In the lift-off head of a robot's vacuum unit, a fan motor stands between two rubber rings, and this part presses on the upper one. From the motor's axis, four pillars with M6 threads end level at (±78,±78); the ring, 90 mm outside, 66 mm inside and 6 mm thick, stands 2 mm above them before both rings are squeezed. The head's plastic lid lies on top, flat over a circle of about 300 mm, with 12 mm holes over the pillars for the heads of their screws, and a carrying handle above it whose M8 screws come up from below at (±78,0). The whole head weighs about 5 kg and is snatched up by that handle, so count on 100 N. The motor draws its cooling air down through the middle, from a 62 mm hole in the lid. Quantity: 100 a year.

The handle's pull should go into the pillars and not into the plastic lid. A flat plate across the four pillars does that and clamps the motor as well.

It is 3 mm aluminium 5052-H32, laser cut, 180 mm square with 12 mm corners. Each handle screw sits midway between two pillars 156 mm apart. Half of 100 N there gives 50 × 156 / 4 = 1,950 N mm. About 49 mm of width is left beside the holes, with a section modulus of 74 mm³, so the stress is 27 MPa.

The middle hole is 64 mm: larger than the lid's air hole, so it does not throttle it, and smaller than the ring's 66 mm bore, so the whole ring is backed. As the plate seats on the pillars it takes up the 2 mm, which sets the clamping without any adjustment. Most of that is the plate's own bow: to squeeze one ring by 1 mm takes about 2,000 N even in soft rubber, while the plate, as a beam 116 mm wide over 156 mm, bows by 1 mm under 230 N. So it bows by about 1.6 mm, lifting the lid's middle with it, and each ring gives about 0.2 mm, at some 375 N. That still holds the motor, for the whole head weighs only 50 N. It adds 188 × 53 / 147 = 68 MPa to the handle's 27 MPa, and the 95 MPa stays below the alloy's yield strength of at least 130 MPa. Holes are 6.6 mm for M6 and 9 mm for M8.

The part in CadQuery (millimetres):

```python
"""Clamp plate."""

import cadquery as cq

CLEAR = {3: 3.4, 4: 4.5, 5: 5.5, 6: 6.6, 8: 9}  # ISO 273, medium
PILLAR_AT = 78
CLAMP_W = 180
CLAMP_T = 3
HANDLE_X = 78
SIDES = (-1, 1)


def grid(dx, dy, x=0, y=0):
    """The four corners of a hole pattern."""
    return [(x + i * dx / 2, y + k * dy / 2) for i in SIDES for k in SIDES]


PILLAR_SPOTS = grid(2 * PILLAR_AT, 2 * PILLAR_AT)
HANDLE_SPOTS = [(s * HANDLE_X, 0) for s in SIDES]

plate = (
    cq.Workplane("XY")
    .rect(CLAMP_W, CLAMP_W)
    .extrude(CLAMP_T)
    .edges("|Z")
    .fillet(12)
    .faces(">Z")
    .workplane(origin=(0, 0, CLAMP_T))
    .hole(64)
    .pushPoints(PILLAR_SPOTS)
    .hole(CLEAR[6])
    .pushPoints(HANDLE_SPOTS)
    .hole(CLEAR[8])
)

result = plate
```
